We need a sheet that closes the electrics bay from below against dust and mop water. It carries no working load. Take x from the vehicle's centreline and y back from the rear face of the battery bulkhead.

All the surfaces it can lie against are 15 mm above the floor. The side sills span x 227 to 245 on both sides. The bulkhead's flange runs forward from y 0 to −28, and the hitch member's flange covers y 351.5 to 400.5, the last 8 of them curving up into its wall. Two screw heads, 9.5 across and 2.8 high, hang from that flange at x 0 and −32, y 374.5. An earthing brush with a 10 mm body hangs from the right sill at x −233, y 74.5. Both flanges end at x ±218, and from there to the sills the walls above them stop 19 or more above the floor.

The vehicle crosses 5 mm ridges, so keep everything at least 12 mm above the floor. Yearly need: 150.

Ground clearance decides this part. Folded lips or stiffening beads pointing down would use it up, so I keep a flat blank of 1.5 mm DC01, laser-cut, with its underside 13.5 above the floor. It is stitch-welded to the frame, sealed between the stitches and coated with it.

The sheet is 472 wide, which laps each sill by 9. It starts 12.5 ahead of the bulkhead's rear face and ends at y 400.5, under the hitch member. That leaves an edge to weld and seal from below at the front and the sides. At the rear the flange curves away above the sheet's edge, so there the stitches and the sealer go along the flange's front edge, from inside the bay; this also keeps out water that creeps in at the screw holes. In each of the four corners a gap 9 wide and at least 4 high stays open between flange and sill, and must be filled with seam sealer before coating.

Two 12 mm holes clear the hanging screw heads, so those screws can be reached after welding. The brush's body would meet the right edge, so an open notch 11.5 wide goes round it with 0.75 on each side. The notch leaves only 0.25 of lap on the sill, too little to seal, so a bead of sealer must run along the sill's edge there, inside the bay.

The part in FreeCAD (millimetres):

```python
"""Bay floor. Closes the electrics bay from below: it laps under the sills, the bulkhead and the hitch member.
Here y runs back from the front bumper's face, so the brief's y 0 lies at 795.5; z runs up from the sheet's underside."""

import FreeCAD as App
import Part
from FreeCAD import Vector

SKIN = 1.5
MEMBER = 4
MARKER_Y, MARKER_SCREWS, BRUSH_Y, SILL_SCREW_X = 385, 20, 870, 233
SILL_NUTS = [(-SILL_SCREW_X, y) for y in (MARKER_Y - MARKER_SCREWS, MARKER_Y + MARKER_SCREWS, BRUSH_Y)]
FLOOR_HALF, FLOOR_FRONT = 236, 783  # the floor of the electrics bay
PIN_Y = 1170
HITCH_FACE = PIN_Y + 22
ROD_X = (0, -32)


def holes(points, d, depth):
    return [Part.makeCylinder(d / 2, depth, Vector(x, y, 0)) for x, y in points]


(brush_x, brush_y), rear = SILL_NUTS[2], HITCH_FACE + MEMBER
floor = Part.makeBox(2 * FLOOR_HALF, rear - FLOOR_FRONT, SKIN, Vector(-FLOOR_HALF, FLOOR_FRONT, 0))
floor = floor.makeFillet(3, [e for e in floor.Edges if e.BoundBox.ZLength > SKIN / 2])

# the slot runs out through the floor's side
r = 11.5 / 2
a = Vector(brush_x - 10, brush_y - r, 0)
b = Vector(brush_x, brush_y - r, 0)
c = Vector(brush_x, brush_y + r, 0)
d = Vector(brush_x - 10, brush_y + r, 0)
slot = Part.Wire([
    Part.LineSegment(a, b).toShape(),
    Part.Arc(b, Vector(brush_x + r, brush_y, 0), c).toShape(),
    Part.LineSegment(c, d).toShape(),
    Part.LineSegment(d, a).toShape(),
])
floor = floor.cut(Part.Face(slot).extrude(Vector(0, 0, SKIN)))

for hole in holes([(x, PIN_Y) for x in ROD_X], 12, SKIN):
    floor = floor.cut(hole)

result = floor.removeSplitter()
Part.show(result)
```
